Two acrylic plates lie 0.5 mm apart in an inspection lamp: a light guide behind and an opal diffuser in front. A camera looks through both, by an opening 122 mm across flats with 18 mm corner chamfers and 3.5 mm radii at the corners. Close the gap between the plates round this opening so that no dust passes, and tie the diffuser's inner edge to the guide. The diffuser weighs 53 g, hangs face down and is also held along its outer edge.

The lit field begins 3 mm out from the opening. Your piece must stay inside that strip and must not show as a dark line, as the light should reach the opening's edge. Number needed: 200 a year.

An ordinary opaque tape would seal and hold but draw a dark line round the opening. A white acrylic foam tape that passes a fifth of the light is used instead. Where it touches the guide it draws light out, and its density keeps that from glaring. The strip should glow at 0.8 to 1.3 of the field, an estimate to be checked on the first lamp.

The ring follows the opening and is 2 mm wide, which leaves 1 mm to the lit field. Its area is about 900 mm², so even the diffuser's whole 0.52 N would be only 0.6 kPa. The thickness is 0.5 mm, the gap between the plates.

Laser-cutting makes it as one closed ring with no joint for dust to pass. A 2 mm ring is limp, so it stays on its liner until it is laid.

The model, in FreeCAD:

```python
"""Window tape. Bonds the diffuser to the guide and shuts the air gap between them; passing a fifth of the light, it glows like the field."""

import math

import FreeCAD as App
import Part
from FreeCAD import Vector

OPENING, OPENING_CHAMFER = 122, 18  # the camera's window, through every layer
OPENING_R = 3.5  # its corners take an end mill
FOAM_TAPE_T = 0.5  # takes up the guide's growth, and the 0.2 within which its sheet is bought
SEAL_W = 2  # the ring's width, outward from the opening


def window(thickness, grow=0):
    a = OPENING / 2 + grow
    b = a - OPENING_CHAMFER - grow * (2 - math.sqrt(2))  # all eight sides move out by grow
    points = [(a, -b), (a, b), (b, a), (-b, a), (-a, b), (-a, -b), (-b, -a), (b, -a)]
    points = [Vector(x, y, 0) for x, y in points]
    outline = Part.makePolygon(points + points[:1])
    solid = Part.Face(outline).extrude(Vector(0, 0, thickness))
    corners = [e for e in solid.Edges if e.BoundBox.ZLength > thickness / 2]
    return solid.makeFillet(OPENING_R + grow, corners)


thickness = FOAM_TAPE_T

seal = window(thickness, SEAL_W).cut(window(thickness))

result = seal
Part.show(result)
```
